A feeder's hopper rests on a portal of two uprights; this is the beam across their tops. Measure from the beam's middle.

- Uprights: 30 x 30, centred at ±119, each with an M8 thread up its core.
- Between them, a 4 mm pane reaches up into the beam by 5. Its rubber edge strip fits an 8.2 mm groove.
- On top, the hopper's rest is held by two M6 screws, 2 and 46 mm to the front, into nuts for an 8 mm slot.
- On the left, seen from the front, the hopper's two pivot brackets are each held by an M6 screw at ±119, halfway up the beam, into nuts for the same kind of slot.
- A hopper leant on at its front end presses down with 300 N, 24 mm to the front of the middle. Tipped back and leant on, its stop pushes up there with 700 N.
- The top has to stay flat and clear for the rest.
- Hands touch the ends.
- 200 a year.

Groove below, nut slots above and on the left, 30 mm uprights: a standard 30 mm slotted profile has all of it, so the beam is a sawn length, 268 long and flush with the uprights' outer faces.

The joint shouldn't stand out of the top. An M8 button head, 14 wide, slides into the lower slot from the end, sits on the 2.2 lip and screws down into the upright's core. A 6.5 hole drilled straight down at ±119 lets the key through to it. No bracket is needed, and the holes lie over the uprights, where the beam hardly bends.

The upward 700 N is the worse load. Over the 238 span it gives 700 x 95 x 143 / 238 = 40 N m. Counting only the profile's four corners, with a section modulus of about 1,180 mm³, that is 34 MPa, far below what 6063-T6 stands.

The ends stay open, so the cut edges are tumbled.

The model, in build123d:

```python
"""Lintel, modelled on end: its front end is at +z, its top at +y."""

from build123d import *

UP = (0, 0, 1)
BACK = (0, 1, 0)
HIGH = (Align.CENTER, Align.CENTER, Align.MAX)
SIDES = (-1, 1)
CUT = Mode.SUBTRACT


def seat(x, y, z, out=UP, along=None):
    """Where a screw or fitting bears: its z points out of the work, its x along a slot."""
    return Location(Plane((x, y, z), x_dir=along, z_dir=out))


BAR = 30
B8 = dict(size=BAR, mouth=8.2, lip=2.2, floor=9, wide=16.5, core=6.8, web=1.6, corner=2)  # slot B8
PORTAL_W = 268
UPRIGHT_Y = (PORTAL_W - BAR) / 2
KEY_HOLE, KEY_HOLES = 6.5, [seat(0, BAR / 2, s * UPRIGHT_Y, BACK) for s in SIDES]  # the key reaches the lintel's screws through these


def drill(seats, d, depth, mode=CUT):
    with Locations(*seats):
        Cylinder(d / 2, depth, align=HIGH, mode=mode)


def slotted_profile(length, size, mouth, lip, floor, wide, core, web, corner):
    """A square profile with four T-slots, along z about its middle."""
    face, root = size / 2, size / 2 - floor
    half = [(mouth / 2 + 1, face), (mouth / 2 + 1, face - 0.6), (mouth / 2, face - 0.6), (mouth / 2, face - lip), (wide / 2, face - lip), (wide / 2, wide / 2 + web), (root - web, root)]
    void = face - wide / 2 - 2 * web
    with BuildSketch(mode=Mode.PRIVATE) as section:
        RectangleRounded(size, size, corner)
        Circle(core / 2, mode=CUT)
        with PolarLocations(0, 4):
            Polygon(*half[::-1], *[(-x, y) for x, y in half], align=None, mode=CUT)
        with GridLocations(face + wide / 2, face + wide / 2, 2, 2):
            RectangleRounded(void, void, 0.8, mode=CUT)
    extrude(section.sketch, amount=length / 2, both=True)


with BuildPart() as lintel:
    slotted_profile(PORTAL_W, **B8)
    drill(KEY_HOLES, KEY_HOLE, BAR)

result = lintel.part
```
